- The arm that a servo uses to push a steering link; 3.92 N m at stall, reversing, with no rocking allowed on the shaft.
- Datum: the shaft's end face, on its axis; z up.
- Shaft: 25-tooth spline, 5.9 mm over the teeth and 5.3 at the roots, z = -4.3 to -0.6, then a plain nose of 5.2 mm.
- Centre screw M3 x 6 with a 4.9 mm washer.
- Links: M3 holes at radii of 20.5 and 24.5 mm. The outer one sees 160 N.
- The case's boss, 12.8 mm across, ends at z = -5.8.
- Outdoors, with mud and knocks.
- It must come off with hand tools. 20,000 a year.

A splined socket slides on only with some clearance, and under reversing loads that clearance becomes rocking. So the hub is slit, 0.8 mm wide, and an M2 screw near the slit's open end draws it tight on the shaft. An eye of 2.5 mm ends the slit inside the arm.

The part is milled from 6061-T6 bar and anodised. The spline is broached 3.4 mm deep; the pilot runs 0.6 mm further, as room for chips and for the shaft's nose.

The hub is 14.7 mm across and 6 thick. The arm is 6.8 wide and 4 thick, with pads under the link holes that give the M3 threads nearly 6 mm. A dish in the top takes the centre screw's washer.

The clamp screw's head sits in a pocket with a 4 mm spot face. A second pocket and hole, near the eye, stay empty. There the metal between eye and pocket is only 1.7 mm wide, so that is the spot to watch in a stall test.

The model, in FreeCAD:

```python
"""Horn. Its origin lies on the shaft's axis in the hub's underside, 4 mm below the shaft's end face; z is up, and x runs along the arm."""

import math
import FreeCAD as App
import Part
from FreeCAD import Vector

spline_n = 25
spline_d = 5.9
spline_root = 5.3
shaft_top = 47.8
shaft_nose_l = 0.6
horn_z, horn_t, arm_t = 43.8, 6.0, 4.0
hub_d, arm_w, blend_r, hub_bevel, bevel_angle = 14.7, 6.8, 6.0, 1.3, 49.0
link_xs, link_d, link_sink, link_pad_d, waist_r = (20.5, 24.5), 3.0, 3.7, 5.6, 2.5
horn_l, horn_edge = 35.1, 0.15
socket_h, spline_play = shaft_top - horn_z, 0.02
broach_h = socket_h - shaft_nose_l  # the pilot runs on, as room for the chips
dish_d, dish_h, horn_hole = 8.0, 1.2, 3.2
slit_w, eye_x, eye_d = 0.8, 9.3, 2.5
clamp_x, clamp_z, clamp_d, clamp_hole = 5.3, 2.5, 2.0, 2.2
clamp_seat = 4.0  # spot face for the clamp screw's head
pocket_x, pocket_l, pocket_y, pocket_h, pocket_r = 3.1, 5.6, 2.5, 4.8, 1.25
X, Y, Z = Vector(1, 0, 0), Vector(0, 1, 0), Vector(0, 0, 1)


def lean(height, angle):
    return height * math.tan(math.radians(angle))


def polar(radius, angle):
    return Vector(radius * math.cos(angle), radius * math.sin(angle), 0)


def spline_points(play=0.0):
    """Corners of the 25T servo spline: vee teeth with flat tips and roots."""
    corners = ((-0.38, spline_root), (-0.12, spline_d), (0.12, spline_d), (0.38, spline_root))
    return [polar((d + play) / 2, 2 * math.pi * (k + part) / spline_n) for k in range(spline_n) for part, d in corners]


def horn_outline():
    half = arm_w / 2
    end_x = horn_l - hub_d / 2 - half
    # centres of the blends between hub and arm
    blend_y = half + blend_r
    blend_x = math.sqrt((hub_d / 2 + blend_r) ** 2 - blend_y ** 2)
    angle = math.degrees(math.atan2(blend_y, blend_x))
    return Part.Face(Part.Wire([
        Part.makeCircle(hub_d / 2, Vector(0, 0, 0), Z, angle, 360 - angle),
        Part.makeCircle(blend_r, Vector(blend_x, -blend_y, 0), Z, 90, 180 - angle),
        Part.makeLine(Vector(blend_x, -half, 0), Vector(end_x, -half, 0)),
        Part.makeCircle(half, Vector(end_x, 0, 0), Z, -90, 90),
        Part.makeLine(Vector(end_x, half, 0), Vector(blend_x, half, 0)),
        Part.makeCircle(blend_r, Vector(blend_x, blend_y, 0), Z, 180 + angle, 270),
    ]))


def link_pad_outline():
    half, reach = (link_xs[1] - link_xs[0]) / 2, link_pad_d / 2 + waist_r
    away = math.sqrt(reach ** 2 - half ** 2)
    middle = sum(link_xs) / 2
    # the waist's arcs meet the pads' circles at these offsets
    dx, dy = half * waist_r / reach, away * link_pad_d / 2 / reach
    a, b = Vector(middle - dx, dy, 0), Vector(middle - dx, -dy, 0)
    c, d = Vector(middle + dx, -dy, 0), Vector(middle + dx, dy, 0)
    arcs = [
        Part.Arc(a, Vector(link_xs[0] - link_pad_d / 2, 0, 0), b),
        Part.Arc(b, Vector(middle, waist_r - away, 0), c),
        Part.Arc(c, Vector(link_xs[1] + link_pad_d / 2, 0, 0), d),
        Part.Arc(d, Vector(middle, away - waist_r, 0), a),
    ]
    return Part.Face(Part.Wire([arc.toShape() for arc in arcs]))


horn = horn_outline().extrude(Z * arm_t)
horn.translate(Z * (horn_t - arm_t))
horn = horn.makeChamfer(horn_edge, [e for e in horn.Edges if e.CenterOfMass.z > horn_t - 0.01])
hub = Part.makeCylinder(hub_d / 2, horn_t - arm_t)
link_pad = link_pad_outline().extrude(Z * (horn_t - arm_t))
horn = horn.multiFuse([hub, link_pad]).removeSplitter()

# bevels under both sides of the hub
bevel_points = [
    Vector(-hub_d / 2, hub_d / 2 - hub_bevel, 0),
    Vector(-hub_d / 2, hub_d / 2 + 1, 0),
    Vector(-hub_d / 2, hub_d / 2 + 1, lean(hub_bevel + 1, bevel_angle)),
]
bevel = Part.Face(Part.makePolygon(bevel_points + bevel_points[:1])).extrude(X * hub_d)
horn = horn.cut(bevel).cut(bevel.mirror(Vector(0, 0, 0), Y))

# pockets for the clamp screws' heads
pocket = Part.makeBox(pocket_l, hub_d, pocket_h, Vector(pocket_x, -pocket_y - hub_d, 0))
pocket = pocket.makeFillet(pocket_r, [e for e in pocket.Edges if abs(e.CenterOfMass.z - pocket_h / 2) < 0.01])
horn = horn.cut(pocket).cut(pocket.rotated(Vector(0, 0, 0), Z, 180))
horn = horn.cut(Part.makeCylinder(clamp_seat / 2, hub_d / 2, Vector(-clamp_x, pocket_y, clamp_z), Y))

# 25T socket with its chip room and lead-in
points = spline_points(spline_play)
horn = horn.cut(Part.Face(Part.makePolygon(points + points[:1])).extrude(Z * broach_h))
horn = horn.cut(Part.makeCylinder(spline_root / 2, socket_h - broach_h, Vector(0, 0, broach_h)))
horn = horn.cut(Part.makeCone(spline_d / 2 + 0.15, spline_d / 2 - 0.85, 1.0))
horn = horn.cut(Part.makeCylinder(horn_hole / 2, horn_t))
horn = horn.cut(Part.makeCylinder(dish_d / 2, dish_h, Vector(0, 0, horn_t - dish_h)))
for x in link_xs:
    horn = horn.cut(Part.makeCylinder(link_d / 2, horn_t, Vector(x, 0, 0)))
    # 90 degree countersink
    horn = horn.cut(Part.makeCone(0, link_sink / 2, link_sink / 2, Vector(x, 0, horn_t - link_sink / 2)))

# slit and its eye
horn = horn.cut(Part.makeCylinder(eye_d / 2, horn_t, Vector(eye_x, 0, 0)))
horn = horn.cut(Part.makeBox(horn_l, slit_w, horn_t, Vector(eye_x - horn_l, -slit_w / 2, 0)))

# clamp holes: clear on the head's side, M2 beyond the slit
for side in (-1, 1):
    centre = Vector(side * clamp_x, 0, clamp_z)
    horn = horn.cut(Part.makeCylinder(clamp_hole / 2, hub_d / 2, centre, Y * -side))
    horn = horn.cut(Part.makeCylinder(clamp_d / 2, hub_d / 2, centre, Y * side))

result = horn.removeSplitter()
Part.show(result)
```
